Please design the housing in which the steering spindle of a walk-behind glass lifter turns. One per machine, 200 a year.

Heights are from the floor. Two horizontal chassis plates hold the housing, at 335 to 343 mm and 530 to 538 mm, each with an 86.4 mm hole on the steering axis. The spindle runs in two 32009 taper roller bearings (45 x 75 x 20), with the outer faces of their inner rings at 354 and 528 mm. A 52 mm spacer tube joins the inner rings. A 55 x 75 x 8 shaft seal sits above the upper bearing, from 533 to 541 mm. A sheet-steel sealing ring, clamped under the lower bearing's inner ring, closes that bearing from below; its lip runs on the outer ring's face. A turning plate lies below, up to 333 mm, and a turning hub above, from 545 mm.

The wheel carries up to 7.7 kN and can be pushed sideways at floor level with 6.2 kN. The machine works in rain and grit, and the bearings must stay in line after the chassis is built.

The side push at the floor is the hard case. With the bearings' load centres about 168 mm apart, it puts 6.2 × 357 / 168 = 13.2 kN on the upper bearing and 19.4 kN on the lower.

I turn the housing from S355 hollow bar, which welds well and saves drilling out the core. The body is 92 mm across. Its ends step down to 86 mm spigots that enter the plates' holes, so the shoulders set the height between the plates before welding.

Both outer rings back onto one inner rib, 68 mm in bore, from 374 to 508 mm. That arrangement spreads the load centres and leaves 8 mm around the spacer. The seats are 74.96 mm for a press fit, and the upper one runs on to take the seal. Welding would distort them, so they are rough-bored first and finished in line once the chassis is welded. The ends, at 334 and 543 mm, clear the turning parts by 1 and 2 mm.

The part in CadQuery (millimetres):

```python
"""Steering housing."""

import math
import cadquery as cq


def tan(degrees):
    return math.tan(math.radians(degrees))


def taper_bearing(bore, outside, width, cup, cone, corner, rollers, roller):
    """A taper roller bearing's sizes, followed by its rollers' lean, the cones' apex and the rollers' distance from it."""
    pitch_r = (bore + outside) / 4
    lean = RACE_ANGLE / (1 + roller / (2 * pitch_r))
    return bore, outside, width, cup, cone, corner, rollers, roller, lean, width - 0.53 * cone - pitch_r / tan(lean), pitch_r / math.sin(math.radians(lean))


CUP_GRIP = 0.04
RACE_ANGLE = 14
LEAD = 1
STRIP_T = 8
DECK_Z = 538
SOLE_Z = 335
STEER_BEARING = taper_bearing(45, 75, 20, 15.5, 20, 1, 24, 6.9)  # 32009
STEER_LOW, STEER_HIGH, HOUSING_D, HOUSING_SPIGOT, HOUSING_BORE, HOUSING_Z = 354, 528, 92, 86, 68, (334, 543)


def bearing_bore(seat, shoulder, start, end, low, high, grip=CUP_GRIP):
    """The inner half section from end back to start: two seats, and a shoulder between low and high."""
    r = (seat - grip) / 2
    return [(r + LEAD, end), (r, end - LEAD), (r, high), (shoulder / 2, high), (shoulder / 2, low), (r, low), (r, start + LEAD), (r + LEAD, start)]


r, spigot, (low, high), width = HOUSING_D / 2, HOUSING_SPIGOT / 2, HOUSING_Z, STEER_BEARING[2]
under, over = SOLE_Z + STRIP_T, DECK_Z - STRIP_T
housing = (
    cq.Workplane("XZ")
    .polyline([(spigot, low), (spigot, under), (r, under), (r, over), (spigot, over), (spigot, high),
               *bearing_bore(STEER_BEARING[1], HOUSING_BORE, low, high, STEER_LOW + width, STEER_HIGH - width)])
    .close()
    .revolve(360, (0, 0, 0), (0, 1, 0))
)

result = housing
```
